Long steel pipes of 100 to 275 mm turn slowly on a pair of these while they are welded. Each bears up to 1.7 kN. An insulating hub with the bearings inside is pressed into it: the hub is 50.08 mm in diameter and 50 mm long, with a flange at one end, 56 mm across and 5 mm thick. The bracket's cheeks are 60 mm apart; from the roller's axis its floor is 51 mm away and its back 47 mm. Scale and grinding dust come with the pipes. With two in each machine, 120 are needed a year.

A pipe touches the roller along a line, so hardness and width count. On the smallest pipe, 1.7 kN over a 50 mm width presses with about 230 MPa, which C45 bears untreated. A plastic tyre would pick up scale and dent.

The diameter is 90 mm, nearly all that the bracket allows: 2 mm remains to its back. A large roller turns more slowly and rides over scale more easily. The width matches the hub and leaves 5 mm to each cheek.

The 50 mm bore gives the hub 0.08 mm of press. A recess at one end, 57 mm across and 5 mm deep, takes the hub's flange flush and stops it at the right depth. The 20 mm wall hardly gives under that press. It is all turned work, with 1 mm chamfers on the rim.

The part in CadQuery (millimetres):

```python
"""Roller."""

import cadquery as cq

ROLLER_D = 90
ROLLER_W = 50
HUB_D, HUB_RIM = 50, (56, 5)  # a laminate hub keeps the welding current out of the bearings and the bed


def make_roller():
    return (
        cq.Workplane("XY")
        .cylinder(ROLLER_W, ROLLER_D / 2)
        .edges("%CIRCLE")
        .chamfer(1)
        .faces(">Z")
        .workplane()
        .cboreHole(HUB_D, HUB_RIM[0] + 1, HUB_RIM[1])
        # the upper mouth of the bore, at the foot of the rim's recess
        .edges(cq.selectors.RadiusNthSelector(0))
        .filter(lambda e: e.Center().z > 0)
        .chamfer(1)
    )


result = make_roller()
```
